A branch cable duct on a motion platform's base needs its cover, 30 a year, for a dry, dusty hall. Let x run along the branch from the base's centre, y to its left, z up from the frame. The main duct, 80 mm wide, passes through the same centre at 60° to the branch; its near wall is nearest to the centre on the branch's left side. The cover ends at x = 458 mm. It goes over a tray 76.96 mm wide and 14 mm high, with pilot holes for ST3.5 screws in both sides at x = 140 and 330, z = 8. Inside, a cable clamp and its screw reach z = 47.5. From each side three cables of 9, 7 and 5 mm enter near x = 420, between z = 16 and 33, past a 1.1 mm guard strip on the edge. It is coated hanging from a hook.

One piece of 1.52 mm DC01, laser cut and bent to an inverted channel, covers top and sides. It is 80 mm wide outside, which leaves 76.96 mm inside to spring over the tray. The top is at 55 mm, so its underside clears the clamp's screw by 6 mm. The skirts stop 0.5 mm above the frame, so the lid can't rock on it.

The inner end of the top is cut at 30° off square and follows the main duct's wall 2 mm away. The left skirt starts at x = 27 and the right one at x = 70. Both are cut square, which brings the right one's outer corner to 0.5 mm from that wall, so push the lid away from the main duct before tightening its screws.

Each skirt has an open notch at x = 420, 40 mm wide and 36 mm high. With its guard strip it still clears the top cable by 2 mm. Being open below, it lets the lid drop over cables already laid. The 4.5 mm screw holes have 1 mm of play, and a 3 mm hole takes the coating hook.

The part in FreeCAD (millimetres):

```python
"""Far lid."""

import math
import FreeCAD as App
import Part
from FreeCAD import Vector

SHEET, BEND_R = 1.52, 1.52
DUCT_W = 80
DUCT_H = 55
LID_LIFT = 0.5
FAR_END = 458
NOTCH_W, NOTCH_H, NOTCH_R, NOTCH_BACK = 40, 36, 10, 38
BRANCH_LID_SCREWS = (140, 330)
LID_SCREW_Z = 8
LID_HOLE = 4.5
HANG_D, HANG_Y, HANG_BACK = 3, 31, 20  # holes by which the lids hang for coating
SIN60 = math.sin(math.radians(60))


def channel(width, height):
    """The section of a sheet bent up on both sides, its underside at 0."""
    outer_r = BEND_R + SHEET
    half, inner = width / 2, width / 2 - SHEET
    flat = width / 2 - outer_r

    def line(x1, y1, x2, y2):
        return Part.LineSegment(Vector(x1, y1, 0), Vector(x2, y2, 0)).toShape()

    def bend(side, radius):
        middle = radius * math.sqrt(0.5)
        return Part.Arc(
            Vector(side * (flat + radius), outer_r, 0),
            Vector(side * (flat + middle), outer_r - middle, 0),
            Vector(side * flat, outer_r - radius, 0),
        ).toShape()

    return Part.Face(Part.Wire([
        line(-half, height, -half, outer_r),
        bend(-1, outer_r),
        line(-flat, 0, flat, 0),
        bend(1, outer_r),
        line(half, outer_r, half, height),
        line(half, height, inner, height),
        line(inner, height, inner, outer_r),
        bend(1, BEND_R),
        line(flat, SHEET, -flat, SHEET),
        bend(-1, BEND_R),
        line(-inner, outer_r, -inner, height),
        line(-inner, height, -half, height),
    ]))


def lid_plan(start, end, hand):
    """A lid from above, as (x, y) of its near end from -y to +y, and its far end. A branch is cut to lie against the main duct."""
    flat = DUCT_W / 2 - SHEET - BEND_R
    if not hand:
        return [(start, -flat), (start, flat)], end
    return [((DUCT_W / 2 + 2 - hand * y / 2) / SIN60, y) for y in (-flat, flat)], end


BOTH = (1, -1)
FAR_LID = (lid_plan(0, FAR_END, 1), BRANCH_LID_SCREWS, [(FAR_END - NOTCH_BACK, NOTCH_W, NOTCH_H, BOTH)], [(FAR_END - HANG_BACK, HANG_Y)])


def duct_lid(plan, screws, notches, hangers):
    (left, right), end = plan
    start = min(left[0], right[0])

    section = channel(DUCT_W, DUCT_H - LID_LIFT)
    section.Placement = App.Placement(
        Vector(start, 0, DUCT_H),
        App.Rotation(Vector(0, -1, 0), Vector(0, 0, -1), Vector(1, 0, 0), "XYZ"),
    )
    lid = section.extrude(Vector(end - start, 0, 0))

    outline = [(left[0], -DUCT_W), (end, -DUCT_W), (end, DUCT_W), (right[0], DUCT_W), right, left]
    points = [Vector(x, y, -DUCT_H) for x, y in outline]
    lid = lid.common(Part.Face(Part.makePolygon(points + points[:1])).extrude(Vector(0, 0, 3 * DUCT_H)))

    cutters = []
    for side in BOTH:
        for x, width, height, sides in notches:
            if side in sides:
                notch = Part.makeBox(width, DUCT_W, 2 * height, Vector(x - width / 2, min(0, side * DUCT_W), -height))
                corners = [e for e in notch.Edges if abs(e.tangentAt(e.FirstParameter).y) > 0.9]
                cutters.append(notch.makeFillet(NOTCH_R, corners))
        for x in screws:
            cutters.append(Part.makeCylinder(LID_HOLE / 2, DUCT_W, Vector(x, 0, LID_SCREW_Z), Vector(0, side, 0)))
    for x, y in hangers:
        cutters.append(Part.makeCylinder(HANG_D / 2, 2 * DUCT_H, Vector(x, y, 0)))

    for cutter in cutters:
        lid = lid.cut(cutter)
    return lid.removeSplitter()


result = duct_lid(*FAR_LID)
Part.show(result)
```
